In a robot's base, a cable conduit rolls round the vertical axis as the column turns. Its moving end must hang from the column's underside. 1,200 brackets are needed a year.

- Fixing: two M8 threads in a downward face, 208 mm from the axis and 25 mm to each side of the middle.
- The conduit's clamp has a foot 92 mm high and 26 mm wide, held by two M6 screws 80 mm apart, one above the other. They reach 6 mm past the foot.
- The clamp's seat faces outward, 193 mm from the axis. Its middle is 212 mm below the M8 face.
- The bracket sweeps past a fixed post that reaches 184 mm from the axis.
- Allow 100 N of pull from the conduit in any direction.
- Some grinding dust gets in.

One bend joins the two faces, so this is a laser-cut strip of 6 mm S235, 72 mm wide, bent square and powder-coated. The thickness gives the M6 screws their full 6 mm of thread without nuts, which would strike the post behind the leg.

The leg hangs 264 mm down, 6 mm past the clamp's foot. With 100 N at the clamp's middle, the stress at the bend is 100 × 212 / (72 × 6² / 6) = 49 MPa.

The leg's back lies 187 mm from the axis and so passes the post with 3 mm to spare, if the bend is true and nothing pulls. Each degree of error in the bend moves the leg's end by 4.6 mm, and 100 N toward the axis moves it by 100 × 212² × (3 × 264 − 212) / (6 × 210,000 × 72 × 6³ / 12) = 1.6 mm. So each leg is gauged after bending and set until its end lies between square and 1.5 mm farther out, which leaves 1.4 mm under load, and 0.9 mm if the foot also sits 0.5 mm nearer the axis, as far as its 9 mm holes let it on the M8 screws. The bend is 6 mm inside and leaves the foot flat under the heads of the M8 screws, which pass 9 mm holes. The M6 threads are tapped in a jig after bending, so their height is measured from the finished foot. The 9 mm holes are drilled in the same jig: they start 4.5 mm from the bend, and would be drawn oval if they were cut in the flat strip.

The model, in CadQuery:

```python
"""Loop angle, drawn upside down: z counts down from the M8 face, y outward from the line of the M8 threads."""

import cadquery as cq

CLEAR = {3: 3.4, 4: 4.5, 5: 5.5, 6: 6.6, 8: 9, 10: 11, 12: 13.5, 16: 17.5, 20: 22}
LOOP_R = 231
LOOP_Z = 330
CLAMP_UP = 38
CLAMP_SCREWS = [(-40, 0), (40, 0)]
A1_FACE = 550

PY = (0, 1, 0)
PZ = (0, 0, 1)

HANGER, HANGER_SCREWS = cq.Vector(0, 208, A1_FACE - 8), [(-25, 0), (25, 0)]
ANGLE_T = 6
LOOP_CLAMP = cq.Plane((0, LOOP_R - CLAMP_UP - HANGER.y, HANGER.z - LOOP_Z), PZ, PY)


def foot_and_leg(width, reach, height):
    """A square bend: the foot lies on z = 0, the leg stands at y = -reach."""
    t, r = ANGLE_T, 2 * ANGLE_T
    return (
        cq.Workplane("YZ")
        .moveTo(14, 0)
        .lineTo(r - reach, 0)
        .tangentArcPoint((-reach, r), relative=False)
        .lineTo(-reach, height)
        .lineTo(t - reach, height)
        .lineTo(t - reach, r)
        .tangentArcPoint((r - reach, t), relative=False)
        .lineTo(14, t)
        .close()
        .extrude(width / 2, both=True)
    )


angle = foot_and_leg(72, ANGLE_T - LOOP_CLAMP.origin.y, LOOP_CLAMP.origin.z + 52)

# foot screws
angle = (
    angle.copyWorkplane(cq.Workplane("XY", origin=(0, 0, ANGLE_T)))
    .pushPoints(HANGER_SCREWS)
    .hole(CLEAR[8])
)

# clamp screws: a thread is drawn at its major diameter
angle = (
    angle.copyWorkplane(cq.Workplane(LOOP_CLAMP))
    .pushPoints(CLAMP_SCREWS)
    .hole(6)
)

result = angle
```
